A clamp's round rod carries a head that must not turn. This part joins the two and keeps the head upright. Zero is the rod's front end.

- Rod: 5.95 mm, with an M3 thread in its end; an M3 screw with a 5.5 mm head clamps the part.
- Housing: two side slots 4.3 mm wide, floors 24 mm and mouths 30 mm apart. They begin 5.3 mm behind zero at home and 15.3 mm behind at full stroke, and are clear to 28 mm behind zero at home.
- Head: flat-backed, fixed by two M3 screws from the front, diagonally on a 15 x 10 mm pattern. At all four points it has sockets 4.9 mm wide and 0.65 mm deep. Nuts can't be reached.
- Loads: 55 N rearward, 25 mm above the axis; 9 N sideways at the same height.
- At least 7 mm of full-width guiding at full stroke.
- 6,000 a year, at low cost.

One strip of steel can be flange and guide together, so I stamp it from 1.5 mm DC01 and bend back two tongues. At 6,000 a year a progressive die pays.

The tongues are 4 mm wide and 28 mm apart outside, which leaves 0.15 mm at each edge and 0.5 mm over the slots' floors. They reach 25.3 mm back, so 25.3 − 15.3 = 10 mm stays in the slots at full stroke, 8 mm of it at full width behind the rounded tips. The side force puts 9 × 25 / 26.5 = 8.5 N on each. Reliefs 1.5 mm wide beside the bends keep the flange flat.

The flange is 24 x 17 mm. With the squeeze high up, its top edge carries about 122 N, 5.8 mm from the rod's contact, or about 90 MPa in bending, averaged over the width.

Plain sheet would give three turns of M3. Collars drawn 0.5 mm high make it four, and they enter the head's sockets, which clocks the head.

CAD program (CadQuery, mm):

```python
"""Guide."""

import cadquery as cq

M3 = 3
M3_CLOSE = 3.2
ROD_END_AT = 39.8
SHEET_T, BEND_R = 1.5, 1
FLANGE_W, FLANGE_H, FLANGE_R = 24, 17, 2
TONGUE_W, TONGUE_SPAN, TONGUE_TIP_AT = 4, 28, 14.5
RELIEF_W = SHEET_T
SCREW_PITCH_X, SCREW_PITCH_Y = 15, 10
FLANGE_COLLAR_D, FLANGE_COLLAR_H = M3 + SHEET_T, 0.5  # drawn toward the head from 5.5 of the hole's 7.4 mm3, and tapped M3
TONGUE_L = ROD_END_AT - TONGUE_TIP_AT
BEND_FROM = TONGUE_SPAN / 2 - SHEET_T - BEND_R
ON_BASE = (True, True, False)


def pair(pitch, up=0):
    """Two places, left and right of the middle."""
    return [(-pitch / 2, up), (pitch / 2, up)]


# Both tongues as one bent strip
inside = (
    cq.Workplane("XY", origin=(0, 0, -TONGUE_L))
    .box(TONGUE_SPAN - 2 * SHEET_T, TONGUE_W, TONGUE_L, centered=ON_BASE)
    .edges("|Y and >Z")
    .fillet(BEND_R)
)
tongue_outline = (
    cq.Workplane("YZ")
    .slot2D(2 * TONGUE_L, TONGUE_W, 90)
    .extrude(TONGUE_SPAN, both=True)
)
strip = (
    cq.Workplane("XY", origin=(0, 0, -TONGUE_L))
    .box(TONGUE_SPAN, TONGUE_W, TONGUE_L + SHEET_T, centered=ON_BASE)
    .edges("|Y and >Z")
    .fillet(BEND_R + SHEET_T)
    .cut(inside)
    .intersect(tongue_outline)
)

# Flange, with a relief on each side of each bend
flange_outline = (
    cq.Sketch()
    .rect(FLANGE_W, FLANGE_H)
    .vertices()
    .fillet(FLANGE_R)
    .reset()
    .push(pair(2 * BEND_FROM + TONGUE_W))
    .rect(TONGUE_W, TONGUE_W + 2 * RELIEF_W, mode="s")
    .reset()
    .rarray(2 * BEND_FROM, TONGUE_W + RELIEF_W, 2, 2)
    .circle(RELIEF_W / 2, mode="s")
    .reset()
)
flange = cq.Workplane("XY").placeSketch(flange_outline).extrude(SHEET_T)
collars = (
    cq.Workplane("XY")
    .rarray(SCREW_PITCH_X, SCREW_PITCH_Y, 2, 2)
    .circle(FLANGE_COLLAR_D / 2)
    .extrude(SHEET_T + FLANGE_COLLAR_H)
)

guide = (
    strip.union(flange)
    .union(collars)
    .faces(">Z")
    .workplane(origin=(0, 0, 0))
    .pushPoints([(0, 0)])
    .hole(M3_CLOSE)
    .rarray(SCREW_PITCH_X, SCREW_PITCH_Y, 2, 2)
    .hole(M3)
)

result = guide
```
